Two plain wheels trail behind a small walking toy and carry its tail over tables and smooth floors. They aren't driven.
- Each axle end is a cross of two strips, 3 mm thick (2.95 to 3.10) and 8.5 mm wide over the last 3 mm. Behind that the strips widen to 9.5 mm.
- The wheel turns with the axle and must not slip or wobble on it.
- The body reaches 7.5 mm below the axle's centre and needs at least 5 mm of air above the floor.
- The axle's centre may be at most 18 mm above the floor.
- One wheel carries up to 1.3 N.
- Pupils push the wheels on by hand. The toy is used indoors, and 4,000 wheels a year are needed.

A free-running wheel needs no tyre for grip, so a bare disc will do. I cut it by laser from 3 mm MDF, as thick as the axle's narrow ends are long, and the ends finish flush.

The diameter is 30 mm. It puts the axle 15 mm up and leaves 7.5 mm under the body.

The hole is a cross that takes all four arms of the axle, so the wheel can't turn on it. Each slot is 8.45 mm long for an 8.5 mm strip, which gives a push fit, and 3.1 mm wide, so that the thickest sheet still enters. The fit alone would let a thin wheel lean. Pushed home, it rests against the four steps where the strips widen, and these hold it square while the glue sets.

CAD program (FreeCAD, mm):

```python
"""Rear wheel."""

import FreeCAD as App
import Part
from FreeCAD import Vector

SHEET = 3
GRIP = 0.05  # hand push fit at the narrow side of the cut's taper: each slot of the cross is this much shorter than its strip is wide
SLOT_W = SHEET + 0.1  # across a sheet's faces: takes sheet of 2.95 to 3.10
CROSS_W = 8.5  # the tenons in the wheels; the step down to them is each wheel's shoulder
REAR_WHEEL_D = 30

wheel = Part.makeCylinder(REAR_WHEEL_D / 2, SHEET)
slot_l = CROSS_W - GRIP
slot = Part.makeBox(slot_l, SLOT_W, SHEET + 2, Vector(-slot_l / 2, -SLOT_W / 2, -1))
for angle in (0, 90):
    wheel = wheel.cut(slot.rotated(Vector(0, 0, 0), Vector(0, 0, 1), angle))

result = wheel.removeSplitter()
Part.show(result)
```
